- Holds 10 litres of crop spray under a drone and carries a 4.5 kg battery on top. 1,500 a year.
- Datum: craft's centre line, 290 mm above ground; nose toward -y.
- Legs: 20 mm struts at y = -84 and 46, axes at x = ±174 at z = 0, leaning inward 21 degrees upward.
- Supports: level ledges at z = 20, 24 mm wide, inner ends at x = ±114, M6 screws at x = ±122, same y; 120 N each. Nuts stand above them, and their screws' ends reach in to x = ±136 at z = 37.
- Battery tray, straps under it: 174 mm wide, y = -120 to 140, with a front tab to y = -135, on a deck at z = 50; M4 at x = ±76, y = -114 and 128; strap slots 32 mm long, in pairs 10 mm apart centred on x = ±71, y = -62 and 78.
- Filler neck: 97.8 mm spigot, 112 mm flange, at y = 216, z = 50. Outlet neck: 37.8 mm spigot, 52 mm flange, underneath at y = 40.
- Radar in front: six M3, pairs 66, 78, 66 apart, rows 22 and 23 apart.
- Pump below: M3 at x = ±28, y = -52 and -12.
- Ground clearance: 170 mm.

A closed, seamless vessel at 1,500 a year suits rotational moulding. HDPE resists water-based sprays, and the wall is 3 mm.

The sides slope parallel to the struts and use the room between them, up to 306 mm wide. The floor lies at z = -94, which leaves 196 mm to the ground, and the belly narrows toward it so that liquid runs to the outlet. The deck forms a bay 184 mm wide between two ridges, which takes the 174 mm tray. Shallow troughs let the battery's straps pass under it. A nose at the tail carries the filler, clear of the battery.

Four notches take the support ledges, with a hollow above each for its bracket's nut.

Threads cut in polyethylene would strip, so blind pockets are moulded for brass inserts, 0.5 mm under the knurl and 2 mm deeper than the insert. Pressed in hot, the inserts are gripped by the melt, and no screw hole leaks. The two neck openings are cut afterwards, because rotational moulding can't place them closely enough.

The part in CadQuery (millimetres):

```python
"""Tank."""

import math
import cadquery as cq

LEG_Y = -19
STRUT_PITCH = 130
TANK_WALL = 3
TANK_R = 6
TANK_TOP, DECK_Z, TANK_FLOOR = 68, 50, -94  # 10 litres lie below the deck
TANK_FACETS = [  # three corners of each facet of the right half
    [(154, 0, 0), (154, 50, 0), (128, 0, TANK_TOP)],  # side, parallel to the struts
    [(154, 0, 0), (154, 50, 0), (72, 0, TANK_FLOOR)],  # side of the belly
    [(0, -166, -37), (50, -166, -37), (0, -157, 32)],  # front
    [(0, -157, 32), (50, -157, 32), (0, -116, TANK_TOP)],  # brow
    [(0, -166, -37), (50, -166, -37), (0, -82, TANK_FLOOR)],  # chin
    [(122, -161, 0), (154, -122, 0), (118, -112, TANK_TOP)],  # front corner
    [(50, -166, -37), (122, -161, 0), (72, -62, TANK_FLOOR)],  # cheek
    [(0, 176, 0), (50, 176, 0), (0, 156, TANK_TOP)],  # back
    [(0, 176, 0), (50, 176, 0), (0, 110, TANK_FLOOR)],  # back of the belly
    [(105, 176, 0), (154, 112, 0), (120, 116, TANK_TOP)],  # rear corner
    [(105, 176, 0), (154, 112, 0), (68, 84, TANK_FLOOR)],  # under the rear corner
]
SPOUT_FACETS = [  # the filler's nose behind the battery bay
    [(66, 200, 0), (66, 250, 0), (63, 200, DECK_Z)],
    [(66, 200, 0), (66, 250, 0), (54, 200, -60)],
    [(0, 282, 0), (50, 282, 0), (0, 279, DECK_Z)],
    [(66, 248, 0), (32, 282, 0), (63, 246, DECK_Z)],
    [(66, 248, 0), (32, 282, 0), (48, 232, -30)],
    [(0, 282, 0), (50, 282, 0), (0, 120, -70)],
]
SPOUT_ROOT_Y = 90
BAY_HALF, BAY_LEAN, BAY_RIM_R = 92, 12, 5
POOL_R, BOSS_THINNING = 1.5, 0.3  # the melt rounds the inside corners, and lies thinner over the mould's pins
PAD_CORNERS, PAD_PROUD, PAD_BEVEL = ((51, -33), (40, 29)), 3, 35  # half width and height of the radar pad's lower and upper edge
RADAR_INSERTS = [(s * x, z) for x, z in ((33, 18), (39, -4), (33, -27)) for s in (-1, 1)]
BROW_STEPS, BROW_LEAN = [(60, -141, 39), (9, -148, 34)], 20  # half width, back and floor of the step in the brow, and of the notch for the radar's lead
NOTCH_X, NOTCH_Z, NOTCH_W, TANK_SCREW_X = 110, 20, 36, 122
SCOOP_X, SCOOP_R, SCOOP_LEAN = 137, 10, 8  # a hollow over each notch makes room for the bracket's lock nut
PUMP_INSERTS = [(x, y) for x in (-28, 28) for y in (-52, -12)]
TRAY_SCREWS = [(x, y) for x in (-76, 76) for y in (-114, 128)]  # before and behind the battery
STRAPS = [(x, y) for x in (-71, 71) for y in (-62, 78)]
TROUGH, TROUGH_DEPTH = (16, 32), 3  # room in the deck for a strap to pass under the tray
INSERTS = {3: (5, 6), 4: (8, 8), 6: (10, 12)}  # over the knurl, and length; wider than the holes of tray and brackets, which bear on the brass
INSERT_BITE, INSERT_ROOM = 0.5, 2  # the moulded pocket is so much under the knurl, and so much deeper than the insert
FILLER_Y = 216
FILLER_D = 100
OUTLET_Y = 40
OUTLET_D = 40
NECK_STEP = 1


def tan(degrees):
    return math.tan(math.radians(degrees))


def both_sides(half):
    """Corners of an outline that is symmetric about its second axis."""
    return half + [(-u, v) for u, v in reversed(half)]


def copies(part, places):
    return cq.Workplane("XY").add([part.val().moved(place) for place in places])


def seams(body, *parts):
    """The edges along which the parts of a body meet; they lie on no edge of a part."""
    old = cq.Compound.makeCompound([edge for part in parts for edge in part.edges().vals()])
    return body.edges().filter(
        lambda edge: cq.Vertex.makeVertex(*edge.positionAt(0.5).toTuple()).distance(old) > 1e-4
    )


STRUT_YS = (LEG_Y - STRUT_PITCH / 2, LEG_Y + STRUT_PITCH / 2)
BRACKETS = [cq.Location((0, y, 0), (0, 0, 1), a) for a in (0, 180) for y in STRUT_YS]


def facet_plane(corners, side, inset, middle):
    a, b, c = (cq.Vector(side * x, y, z) for x, y, z in corners)
    normal = (b - a).cross(c - a).normalized()
    normal = normal * math.copysign(1, normal.dot(a - cq.Vector(*middle)))
    return cq.Plane(a - normal * inset, None, normal)


def faceted(facets, y0, y1, top, inset):
    """A block cut down to its facets, with sharp edges."""
    block = cq.Workplane("XY", origin=(0, y0, TANK_FLOOR + inset)).box(
        400, y1 - y0, top - TANK_FLOOR - 2 * inset, centered=(True, False, False)
    )
    for corners in facets:
        for side in (1, -1) if corners[0][0] else (1,):
            plane = facet_plane(corners, side, inset, (0, (y0 + y1) / 2, 0))
            block = block.cut(cq.Workplane(plane).rect(2000, 2000).extrude(1000))
    return block.solids()


def rounded_block(facets, y0, y1, top, inset):
    core = faceted(facets, y0, y1, top, TANK_R)
    return core.shell(TANK_R - inset).union(core)


def radar_pad(inset):
    """The raised seat on the tank's front."""
    (low_half, low), (high_half, high) = PAD_CORNERS
    front = facet_plane(TANK_FACETS[2], 1, inset - PAD_PROUD, (0, 0, 0))
    face, edge = cq.Plane(front.origin, (1, 0, 0), front.zDir), inset * tan(50 - PAD_BEVEL / 2)
    corners = both_sides([(low_half - edge, low - front.origin.z + edge), (high_half - edge, high - front.origin.z - edge)])
    seat = cq.Wire.makePolygon([cq.Vector(u, v, 0) for u, v in corners], close=True)
    seat = seat.fillet2D(TANK_R - edge, seat.Vertices())
    root = seat.offset2D(2 * PAD_PROUD * tan(PAD_BEVEL), "intersection")[0]
    pad = cq.Solid.makeLoft([seat, root.moved(cq.Location((0, 0, -2 * PAD_PROUD)))])
    return cq.Workplane(obj=pad.moved(cq.Location(face)))


def battery_bay(inset):
    top = TANK_TOP + 10
    half = BAY_HALF + inset * tan(45 - BAY_LEAN / 2)
    return (
        cq.Workplane("XZ", origin=(0, 250, 0))
        .polyline(both_sides([(half, DECK_Z - inset), (half + (top - DECK_Z + inset) * tan(BAY_LEAN), top)]))
        .close()
        .extrude(500)
        .edges("|Y")
        .edges("<Z")
        .fillet(4 + inset)
    )


def brow_step(half, y, z, inset):
    grow = inset * tan(45 - BROW_LEAN / 2)
    height = TANK_TOP - z
    flare = 2 * height * tan(BROW_LEAN)
    return (
        cq.Workplane("XY", origin=(0, y + grow - 20, z - inset))
        .rect(2 * (half + grow), 40)
        .workplane(offset=height)
        .rect(2 * (half + grow) + flare, 40 + flare)
        .loft()
        .edges("not >Z")
        .fillet(2 + inset)
    )


def strap_troughs(inset):
    grow = 2 * inset * tan(22.5)
    width, length, r = TROUGH[0] + grow, TROUGH[1] + grow, 3 + grow / 2
    rise = TROUGH_DEPTH + 0.5  # the walls lean by 45 degrees
    floor = cq.Sketch().rect(width, length).vertices().fillet(r)
    mouth = cq.Sketch().rect(width + 2 * rise, length + 2 * rise).vertices().fillet(r + rise)
    trough = (
        cq.Workplane("XY", origin=(0, 0, DECK_Z - TROUGH_DEPTH - inset))
        .placeSketch(floor, mouth.moved(cq.Location((0, 0, rise))))
        .loft()
    )
    return copies(trough, [cq.Location((x, y, 0)) for x, y in STRAPS])


def bracket_notches(inset):
    """Four hollows in the belly, whose ceilings lie on the brackets."""
    width = NOTCH_W + 2 * inset
    flare = 2 * 100 * tan(3)
    notch = (
        cq.Workplane("XY", origin=(NOTCH_X - inset + 40, 0, NOTCH_Z + inset))
        .rect(80, width)
        .workplane(offset=-100)
        .rect(80 + flare, width + flare)
        .loft()
        .edges()
        .fillet(4 + inset)
    )
    return copies(notch, BRACKETS)


def nut_scoops(inset):
    """They rise from the notches' ceilings and run out below the shoulder."""
    scoop = (
        cq.Workplane("XY")
        .circle(SCOOP_R + inset)
        .extrude(TANK_TOP - NOTCH_Z + 5)
        .translate((SCOOP_R, 0, -5))
        .rotate((0, 0, 0), (0, 1, 0), -SCOOP_LEAN)
        .translate((SCOOP_X, 0, NOTCH_Z))
    )
    return copies(scoop, BRACKETS)


def insert_places():
    """Thread size: the mouths of the tank's blind inserts, with z pointing out of the tank."""
    front = facet_plane(TANK_FACETS[2], 1, -PAD_PROUD, (0, 0, 0))
    quarter_turn = cq.Location((0, 0, 0), (0, 0, 1), 90)

    def on_pad(x, z):
        y = front.origin.y - (z - front.origin.z) * front.zDir.z / front.zDir.y
        return cq.Location(cq.Plane((x, y, z), (1, 0, 0), front.zDir))

    return {
        3: [on_pad(x, z) for x, z in RADAR_INSERTS] + [cq.Location((x, y, TANK_FLOOR), (1, 0, 0), 180) for x, y in PUMP_INSERTS],
        4: [cq.Location((x, y, DECK_Z)) for x, y in TRAY_SCREWS],
        6: [cq.Location((s * TANK_SCREW_X, y, NOTCH_Z), (1, 0, 0), 180) * quarter_turn for s in (1, -1) for y in STRUT_YS],
    }


def insert_pocket(d, inset=0):
    """The blind pocket that a pin of the mould leaves, or the boss that the melt builds over it; z = 0 on its mouth."""
    knurl, length = INSERTS[d]
    wall = inset and inset - BOSS_THINNING
    depth = 1 + length + INSERT_ROOM + wall
    return (
        cq.Workplane("XY", origin=(0, 0, 1 - depth))
        .circle((knurl - INSERT_BITE) / 2 + wall)
        .extrude(depth)
        .edges("<Z")
        .fillet(POOL_R + wall)
    )


OPENINGS = {
    "filler": ((0, FILLER_Y, DECK_Z), FILLER_D - 2 * NECK_STEP),
    "outlet": ((0, OUTLET_Y, TANK_FLOOR), OUTLET_D - 2 * NECK_STEP),
}


def tank_body(inset=0):
    """The closed tank as a solid, or the room inset inside it."""
    block = rounded_block(TANK_FACETS, -200, 200, TANK_TOP, inset)
    bay = battery_bay(inset)
    block = seams(block.cut(bay), block, bay).fillet(BAY_RIM_R - inset)

    notches = bracket_notches(inset)
    body = block.cut(notches)
    if inset:
        body = seams(body, block, notches).fillet(POOL_R)
    block = body.cut(nut_scoops(inset))

    spout = rounded_block(SPOUT_FACETS, SPOUT_ROOT_Y, 300, DECK_Z, inset)
    body = block.union(spout)
    if inset:
        body = (
            seams(body, block, spout)
            .filter(lambda edge: edge.positionAt(0.5).z < DECK_Z - inset - 0.01)
            .fillet(inset)
        )

    body = body.union(radar_pad(inset)).cut(strap_troughs(inset))
    for step in BROW_STEPS:
        body = body.cut(brow_step(*step, inset))
    for d, places in insert_places().items():
        body = body.cut(copies(insert_pocket(d, inset), places))
    return body


tank = tank_body().cut(tank_body(TANK_WALL))
for place, d in OPENINGS.values():
    tank = tank.cut(cq.Workplane("XY", origin=place).cylinder(2 * TANK_WALL + 2, d / 2))

result = tank
```
